Choose the rotary control for a pedal's volume; tone and drive use the same body with another resistance or taper, so 9,000 a year in all. The datum is its mounting face on the shaft's axis, z toward the knob.

Above that face come a 0.5 mm toothed washer, 2 mm of metal with a plain 7.5 mm hole, a 0.4 mm washer and a 2 mm nut. The knob is hollow up to z 7.5. The shaft is 5.95 mm across.

The circuit board's upper side is at z -11 and it is 1.6 mm thick. Its three holes, 1.3 mm wide and 5 mm apart, lie in a row 16 mm from the axis. A 2 mm adhesive pad joins the control's back to the board, which hangs from it.

Players turn it hard against its stop, about 0.4 N m. Dry indoor use.

This is a catalogue part: a 16 mm potentiometer, whose can is 16.5 mm across. A body 9 mm deep leaves exactly the 2 mm that the pad fills.

The bushing is M7 x 0.75 and 6.5 mm long. Washers, metal and nut take 4.9 mm, so 1.6 mm of thread is left over, and its end stays 1 mm below the top of the knob's hollow. Its bore is 5 mm, for a shaft necked to 4.95 mm inside the bushing. A 6 mm bore would let the 5.95 mm shaft straight through, but the thread's root is about 6.08 mm across, so only 0.04 mm of wall would be left and the nut would tear the bushing. The 5 mm bore leaves about 0.5 mm of wall. The shaft comes with the control but has its own drawing, so I ask its designer for the neck: 4.95 mm across up to z 6.7, which is 0.2 mm clear of the bushing's end, and 5.95 mm across above that for the knob. I order only a type that is built so.

The panel has only a round hole, so I order the type without a locating tab. The toothed washer has to stop it turning, and its grip against 0.4 N m is to be tested.

The three legs run out 16 mm from the axis and bend back toward the board. They pass through it and stand out 1.2 mm for soldering. They carry the board too, together with the pad.

CAD program (FreeCAD, mm):

```python
"""Volume pot."""

import FreeCAD as App
import Part
from FreeCAD import Vector

BODY_H = 27
LID_H = 4
WALL = 2
FOOT_H = 2
POT_THREAD = (7, 0.75, 6.5)
POT_D, POT_H, POT_REACH, POT_PITCH, POT_DECK = 16.5, 9, 16, 5, 3
NECK_D = 4.95  # the shaft inside the bushing; it is 5.95 across above
LEG_D = 1
POT_LOCK = (POT_THREAD, 12, 0.5)
BOARD_T = 1.6
BOARD_GAP = 2
LEAD_OUT = 1.2
SEAM = FOOT_H + LID_H
TOP = SEAM + BODY_H
CEILING = TOP - WALL
POT_Z = CEILING - POT_LOCK[2]
BOARD_Z = POT_Z - POT_H - BOARD_GAP - BOARD_T

# 16 mm pot with legs bent back to the board; a toothed washer keys it in place of a locating tab
bushing = Part.makeCylinder(POT_THREAD[0] / 2, POT_THREAD[2]).cut(
    Part.makeCylinder(NECK_D / 2 + 0.025, POT_THREAD[2])
)
body = Part.makeCylinder(6, POT_H, Vector(0, 0, -POT_H))
can = Part.makeCylinder(POT_D / 2, POT_H - 1.5, Vector(0, 0, -POT_H))
deck = Part.makeBox(15, 11, 1.2, Vector(-15 / 2, -7 - 11 / 2, -POT_DECK - 1.2 / 2))
columns = (-POT_PITCH, 0, POT_PITCH)
legs = [
    Part.makeCylinder(
        LEG_D / 2,
        POT_Z - POT_DECK - BOARD_Z + LEAD_OUT,
        Vector(x, -POT_REACH, -POT_DECK),
        Vector(0, 0, -1),
    )
    for x in columns
]
tabs = [
    Part.makeBox(
        1.6,
        5.5,
        0.4,
        Vector(x - 1.6 / 2, 2 - POT_REACH - 5.5 / 2, -POT_DECK - 0.4 / 2),
    )
    for x in columns
]
pot = body.multiFuse([can, bushing, deck] + tabs + legs).removeSplitter()

result = pot
Part.show(result)
```
